A drone's battery pack slides into a printed nylon bay several times a day, often with grit on it. Two identical runners carry it. The datum is the middle of a runner's underside.

- Bay floor: flat nylon, 2.5 mm thick, with two 3.4 mm holes 100 mm apart, reached from below. The bay is 146 mm long inside.
- Pack: flat nylon underside, 4 mm above the floor. It enters from one end and must not catch on the runner.
- A keel under the pack hangs down 3 mm and passes 6.5 mm to one side of the runner's centre line.
- On the other side, round bosses 3.5 mm high stand on the bay's floor, and come within 4.7 mm of that centre line.
- Nothing may stand above the running face.
- Load: 11 N on each runner, which is half the pack at three times its weight.
- No lubricant; a worn runner must be replaceable.
- 200 a year.

Acetal slides dry on nylon and wears slowly, which is why the runner is a separate piece. It comes from strip stock, so milling touches only the ends and the two holes.

The strip is 140 mm long, which leaves 6 mm over in the bay, and 4 mm thick to set the pack's height. At 8 mm wide it clears the keel by 2.5 mm and the bosses by 0.7 mm. Its 11 N spreads over 140 × 8 mm, so pressure is negligible and the width is there for the fixings.

Both top ends are ramped by 1.5 mm. The pack's nose rides up instead of butting, and the strip can go in either way round. The two holes, 100 mm apart, go right through and take M3 threaded inserts 3 mm long, pressed in from below until they are flush with the underside, and so 1 mm below the running face. Inserts 4 mm long would fill the strip's thickness and leave nothing for wear: once the acetal had lost 0.1 mm, they would stand 0.1 mm proud and scrape the pack. The screws' tips and the bosses lie 0.5 mm below the running face, so a strip must be replaced before it has worn that far. Screws come up through the bay's floor and stop below the surface, so a worn strip comes out with two screws, once the circuit board under the bay is off.

CAD program (CadQuery, mm):

```python
"""Rail."""

import cadquery as cq

INSERT_HOLE_L = 5
RAIL_L = 140
RAIL_W = 8
RAIL_T = 4
RAIL_HOLE_PITCH = 100
RAIL_RAMP = 1.5


def insert_holes(body, places, thread, depth=INSERT_HOLE_L):
    return body.pushPoints(places).hole(thread + 1, depth)


rail = (
    cq.Workplane("XY")
    .box(RAIL_L, RAIL_W, RAIL_T, centered=(True, True, False))
    .edges("|Y and >Z")
    .chamfer(RAIL_RAMP)
)
# Right through; inserts 3 mm long sit flush with the underside, clear of the face that wears
result = insert_holes(
    rail.faces(">Z").workplane(origin=(0, 0, RAIL_T)),
    [(s * RAIL_HOLE_PITCH / 2, 0) for s in (-1, 1)],
    3,
)
```
